- The moving load face of a linear slide: fixtures bolt flat on top, guides and drive attach below.
- Datum: middle of the table, x along the travel, underside as zero height.
- Fixtures: M5 screws at x = ±40, y = ±30 and ±50. Nothing may stand above the top face.
- Guide blocks centred at y = ±40, each with four M4 threads, 5.5 mm deep, on a 26 mm square. A 4.5 mm spacer lies between block and table.
- Drive housing: four M5 threads, 9 mm deep, at x = ±12, y = ±17.5, and two 4 mm dowels at x = 0, y = ±17.5, standing up 4 mm.
- End supports pass 0.5 mm under the table, so nothing may hang below it either.
- Loads: 250 N down, 470 N along x at the top face; 1,690 N through the drive housing in a stall.
- Width limit 135 mm. Workshop dust. Make 2,000 a year.

The fixture holes set the outline: 100 x 120 mm leaves 10 mm from the outer hole centres to every edge. Corners are R5.

Sunk screw heads set the thickness, not bending. 250 N across the 46 mm between the spacers gives under 2 MPa in a 10 mm plate. The M4 counterbores are 5 mm deep, so an M4 x 14 screw reaches 4.5 mm into the block and its head lies 1 mm below the face. The M5 counterbores are 5.5 mm deep, and M5 x 12 screws reach 7.5 mm into the housing. The two patterns are close: 0.8 mm of wall is left between neighbouring counterbores.

Two 4.03 mm holes in the underside, 5 deep, slip over the dowels and place the table on the drive. The M4 clearance holes let it settle on the blocks.

It is milled from 15 mm 6061-T6 plate in two set-ups, top then underside, and black anodised for wear.

CAD program (build123d, mm):

```python
"""Table."""

from build123d import *

CLEAR = {2.5: 2.9, 3: 3.4, 4: 4.5, 5: 5.5}
EDGE = 0.5
SLOT_PITCH = 20
RAIL_Y = 2 * SLOT_PITCH
BLOCK_HOLES = 26
TABLE_L, TABLE_W, TABLE_T, TABLE_R = 100, 120, 10, 5
LOAD_HOLES = [(x, side * y) for x in (-40, 40) for y in (30, 50) for side in (-1, 1)]
BLOCK_SCREWS = [(i * BLOCK_HOLES / 2, side * RAIL_Y + j * BLOCK_HOLES / 2) for side in (-1, 1) for i in (-1, 1) for j in (-1, 1)]
BLOCK_CBORE, BLOCK_CBORE_DEPTH = 8.5, 5
HOUSING_SCREWS = [(x, y) for x in (-12, 12) for y in (-17.5, 17.5)]
HOUSING_CBORE, HOUSING_CBORE_DEPTH = 9, 5.5
DOWEL_DEPTH = 5
DOWEL_SLIP = 4.03
DOWEL_YS = (-17.5, 17.5)
UP = (Align.CENTER, Align.CENTER, Align.MIN)


def ends(part):
    """The outer edges of the two end faces along Z."""
    faces = part.faces().filter_by(Plane.XY).sort_by(Axis.Z)
    return faces[0].outer_wire().edges() + faces[-1].outer_wire().edges()


def rims(part, d, *heights):
    """The circular edges of diameter d at the given Z."""
    return [e for e in part.edges().filter_by(GeomType.CIRCLE) if abs(2 * e.radius - d) < 1e-4 and any(abs(e.arc_center.Z - z) < 1e-4 for z in heights)]


with BuildPart() as table:
    with BuildSketch():
        RectangleRounded(TABLE_L, TABLE_W, TABLE_R)
    extrude(amount=TABLE_T)
    chamfer(ends(table.part), EDGE)
    with Locations(Plane.XY.offset(TABLE_T)):
        with Locations(*BLOCK_SCREWS):
            CounterBoreHole(CLEAR[4] / 2, BLOCK_CBORE / 2, BLOCK_CBORE_DEPTH)
        with Locations(*HOUSING_SCREWS):
            CounterBoreHole(CLEAR[5] / 2, HOUSING_CBORE / 2, HOUSING_CBORE_DEPTH)
        with Locations(*LOAD_HOLES):
            Hole(5 / 2)  # M5
    with Locations(*[(0, y) for y in DOWEL_YS]):
        Cylinder(DOWEL_SLIP / 2, DOWEL_DEPTH, align=UP, mode=Mode.SUBTRACT)
    chamfer(rims(table.part, DOWEL_SLIP, 0), EDGE)

result = table.part
```
